A toy robot's left arm hangs from a two-part shoulder shell, and yours is the front part. Zero is the shoulder axis, which lies in the joint between the parts; x is measured outward from the robot's middle.

The chest ends at x = 56. A 7 mm square shaft, its corners rounded by 0.6 mm, runs from x = 56.5, where it has a 10 mm shoulder, to 63.8, where it has tapered to 6.85 mm and a 9 mm washer is screwed on. It turns the arm through 90 degrees.

The upper arm ends in a round sleeve, 35 mm across. Its axis passes x = 87, 11 mm down, and runs outward and 32 degrees downward. The sleeve's front wall has a 5.6 mm hole at x = 79.5, 6.5 down, and it must not turn in the shell.

A domed cap is cemented over the top, with 2.6 mm pegs at x = 72 and 80. The back part brings 2.6 mm self-tapping screws. A child may push the hand with 5 N, 174 mm from the axis. 60,000 a year.

Torque enters through the square shaft and leaves through the upper arm, so those two seats shape the shell. It is ABS, injection moulded, 1.8 mm thick, and starts at x = 56.6 to clear the chest by 0.6 mm.

The square is gripped twice: in the end wall and in a 2.6 mm rib just short of the washer. That makes 4.4 mm of grip, but the shaft tapers and is 0.1 mm slimmer in the rib, so the end wall's 1.8 mm bears first. The child's push gives 5 × 174 = 870 N mm. With pressure rising toward the square's corners, where the flats end 2.9 mm from the middle, the end wall alone would see 870 / (4 × 2.9² / 3 × 1.8) = 43 MPa over both halves, and less once the rib bears too. ABS yields at about 40 MPa, so as drawn the corners can dent the end wall and leave the arm slack. The hole must taper with the shaft, in both parts, and be 0.1 mm narrower in the rib. Then all 4.4 mm bear at once, at 870 / (4 × 2.9² / 3 × 4.4) = 18 MPa, which ABS bears. The washer overlaps the rib and so holds the arm on its shaft.

The sleeve lies in a round opening with 0.15 mm of play. One of the three screw bosses stands at x = 79.5 and passes through the sleeve's hole, so it keys the upper arm and needs no fastening of its own. The other two bosses sit near the top and the lower end. All three have spigots that locate the back part. Half holes on top take the cap's pegs.

The model, in CadQuery:

```python
"""Left armour front."""

import math
import cadquery as cq

WALL = 1.8
DRAFT = 0.6
SKIN_DRAFT = 1.5
END_DRAFT = 0.8
RUN = 0.15
CEMENT = 0.06
ARCH_STEPS, LOFT_ROWS = 12, 22
DEEP, FAR = 48, 400  # beyond every wall; beyond every piece
PILOT_D = 2.15
BOSS_D, PILOT_DEPTH = 5.4, 11
SPIGOT_D = 4.6
SPIGOT_H = 1
CHEST_X = 56
PEG_D = 2.6
SQUARE = 7
SQUARE_END = 63.8
ARMOUR = ((-37.5, 62, 68, 3, 3, 2.2), (-35, 57, 72.5, 10, 10, 2.3), (-26, 51, 79, 19, 19, 2.5), (-4, 46, 90.7, 28, 28, 2.6), (8, 46, 97, 26.8, 26.8, 2.6),
          (20, 47, 100.2, 23.6, 23.6, 2.6), (29, 53, 97, 19, 19, 2.6), (34.8, 59.5, 90.5, 12.5, 12.5, 2.6), (37.8, 68, 82, 4.5, 4.5, 2.4))
ARMOUR_X, ARMOUR_BEAD = CHEST_X + 0.6, (60.6, -27, 29)
ARMOUR_SCREWS = ((79.5, -6.5), (70, 22), (65.5, -24))
CAP_PEG_X = (72, 80)
SLEEVE_AT, SLEEVE_TILT, SLEEVE_R, SLEEVE_IN = (87, -11), 32, 17.5, 14.5


def tan(degrees):
    return math.tan(math.radians(degrees))


def spread(rows, count):
    """Rows at even steps, on curves that pass through the given ones and never overshoot them."""
    steps = [math.hypot(b[0] - a[0], max(abs(q - p) for p, q in zip(a[1:5], b[1:5]))) for a, b in zip(rows, rows[1:])]
    rates = [[(q - p) / h for p, q in zip(a, b)] for a, b, h in zip(rows, rows[1:], steps)]
    slopes = [rates[0], *([2 * p * q / (p + q) if p * q > 0 else 0 for p, q in zip(a, b)] for a, b in zip(rates, rates[1:])), rates[-1]]
    out = []
    for i in range(count):
        s, k = i * sum(steps) / (count - 1), 0
        while k < len(steps) - 1 and s > steps[k]:
            s, k = s - steps[k], k + 1
        t, h = s / steps[k], steps[k]
        out.append(tuple((1 + 2 * t) * (1 - t) ** 2 * a + t * (1 - t) ** 2 * h * p + t * t * (3 - 2 * t) * b + t * t * (t - 1) * h * q
                         for a, b, p, q in zip(rows[k], rows[k + 1], slopes[k], slopes[k + 1])))
    return out


def row_at(fine, v, sunk):
    """The section at v of the face that lies `sunk` under the skin."""
    k = min(max(sum(r[0] < v for r in fine), 1), len(fine) - 1)
    share = min(max((v - fine[k - 1][0]) / (fine[k][0] - fine[k - 1][0]), 0), 1)
    here = (v, *(p + (q - p) * share for p, q in zip(fine[k - 1][1:], fine[k][1:])))
    near = [(r, math.sqrt(max(sunk ** 2 - (r[0] - v) ** 2, 0))) for r in [*fine, here] if abs(r[0] - v) <= sunk + 1e-9]
    return (v, max(r[1] + ball for r, ball in near), *(min(r[i] - ball for r, ball in near) for i in (2, 3, 4)), here[5])


def arch(place, u0, u1, high, n, lean, foot):
    """Half a superellipse of fullness n, from w = -foot up to high, whose flanks lean in for draft."""
    middle, half, rise = (u0 + u1) / 2, (u1 - u0) / 2, high + foot
    lean = min(lean * rise, 0.5 * half)
    fine = []
    for k in range(201):
        c, s = math.cos(k * math.pi / 200), math.sin(k * math.pi / 200) * (0 < k < 200)
        fine.append((middle + (half - lean * s ** (2 / n)) * math.copysign(abs(c) ** (2 / n), c), rise * s ** (2 / n) - foot))
    run = [0]
    for a, b in zip(fine, fine[1:]):
        run.append(run[-1] + math.hypot((b[0] - a[0]) / half, (b[1] - a[1]) / rise))
    points = [place(*fine[0])]
    for k in range(1, ARCH_STEPS):
        s = run[-1] * k / ARCH_STEPS
        i = sum(r <= s for r in run) - 1
        points.append(place(*(p + (q - p) * (s - run[i]) / (run[i + 1] - run[i]) for p, q in zip(fine[i], fine[i + 1]))))
    points.append(place(*fine[-1]))
    ways = [(place(-lean, way * rise) - place(0, 0)) * (run[-1] / ARCH_STEPS) for way in (1, -1)]
    return cq.Edge.makeSpline(points, tangents=ways, parameters=list(range(ARCH_STEPS + 1)), scale=False)


def sections(rows, sunk):
    """The rows to loft through."""
    first, last = rows[0][0], rows[-1][0]
    low, high = first + sunk, last - sunk
    fine = spread(rows, 600)
    out = [row_at(fine, low + (r[0] - first) * (high - low) / (last - first), sunk) for r in spread(rows, LOFT_ROWS)]
    return spread(out, LOFT_ROWS) if sunk else out


def body(sunk=0, foot=0.5):
    """The front half of a smooth body through rows (v, u0, u1, front, back, fullness), drafted all round and reaching a little past the parting face."""
    rows, wires = sections(ARMOUR, sunk), []
    for k, (v, u0, u1, front, _, n) in enumerate(rows):
        a, b = rows[max(k - 1, 0)], rows[min(k + 1, len(rows) - 1)]
        lean = tan(SKIN_DRAFT) * min(math.hypot(1, max(abs(b[1] - a[1]), abs(b[2] - a[2])) / (b[0] - a[0])), 3)
        tilt = tan(END_DRAFT) * (1 - 2 * k / (len(rows) - 1))
        curve = arch(lambda u, w: cq.Vector(u, -w, v + tilt * w), u0, u1, front, n, lean, foot + 0.2 * sunk)
        wires.append(cq.Wire.assembleEdges([curve, cq.Edge.makeLine(curve.endPoint(), curve.startPoint())]))
    return cq.Workplane(obj=cq.Solid.makeLoft(wires))


def prism(u0, u1, v0, v1, w0, w1, draft=DRAFT, grow=0):
    """The oblong drawn from w0 to w1. It narrows on the way by the draft, or widens if that is negative."""
    end = grow - abs(w1 - w0) * tan(draft)
    return (
        cq.Workplane("XZ")
        .workplane(offset=w0)
        .center((u0 + u1) / 2, (v0 + v1) / 2)
        .rect(u1 - u0 + 2 * grow, v1 - v0 + 2 * grow)
        .workplane(offset=w1 - w0)
        .rect(u1 - u0 + 2 * end, v1 - v0 + 2 * end)
        .loft(ruled=True)
    )


def posts(diameter, w0, w1, draft=DRAFT):
    """Round posts or holes at the screws, of that diameter at w0, that narrow toward w1 by the draft."""
    length = abs(w1 - w0)
    cone = cq.Solid.makeCone(diameter / 2, diameter / 2 - length * tan(draft), length, cq.Vector(0, 0, w0), cq.Vector(0, 0, w1 - w0))
    return cq.Workplane("XZ").pushPoints(ARMOUR_SCREWS).eachpoint(lambda at: cone.moved(at), True)


def armour(sunk=0):
    return body(sunk).cut(prism(0, ARMOUR_X, -DEEP, DEEP, -3, DEEP, -DRAFT, sunk))


# all that lies under the parting face
below = cq.Workplane("XZ").rect(2 * FAR, 2 * FAR).extrude(-FAR)

# a rib whose free edge lies at w = -2, and which thickens toward the wall
rib = prism(SQUARE_END - 2.7, SQUARE_END - 0.1, -12, 12, -2, DEEP, -DRAFT)
room = armour(WALL).cut(rib)

bead, low, high = ARMOUR_BEAD
groove = prism(bead, bead + 1.2, low, high, 5, DEEP, -DRAFT).cut(body(0.5))

# notches for the square, the sleeve and the cap pegs
square = prism(ARMOUR_X - 15, SQUARE_END + 0.5, -SQUARE / 2 - 0.05, SQUARE / 2 + 0.05, -1, SQUARE / 2 + 0.03, 0)
tilt = math.radians(SLEEVE_TILT)
sleeve = (
    cq.Workplane(cq.Plane(origin=(SLEEVE_AT[0], 0, SLEEVE_AT[1]), xDir=(0, 1, 0), normal=(math.cos(tilt), 0, -math.sin(tilt))))
    .workplane(offset=-(SLEEVE_IN + 0.3 + RUN))
    .circle(SLEEVE_R + RUN)
    .extrude(SLEEVE_IN + 0.3 + 16 + 2 * RUN)
)
peg_holes = (
    cq.Workplane("YX", origin=(0, 0, DEEP + 10))
    .pushPoints([(0, x) for x in CAP_PEG_X])
    .circle(PEG_D / 2 + CEMENT)
    .extrude(DEEP + 10 - (ARMOUR[-1][0] - 5))
)

bosses = body(WALL / 2).cut(below).intersect(posts(BOSS_D, -2, DEEP, -DRAFT))
spigots = posts(SPIGOT_D, 0.5, -SPIGOT_H)
pilots = posts(PILOT_D, -SPIGOT_H - 0.1, PILOT_DEPTH)

result = (
    armour()
    .cut(below)
    .cut(room)
    .cut(groove)
    .cut(square)
    .cut(sleeve)
    .cut(peg_holes)
    .union(bosses)
    .union(spigots)
    .cut(pilots)
)
```
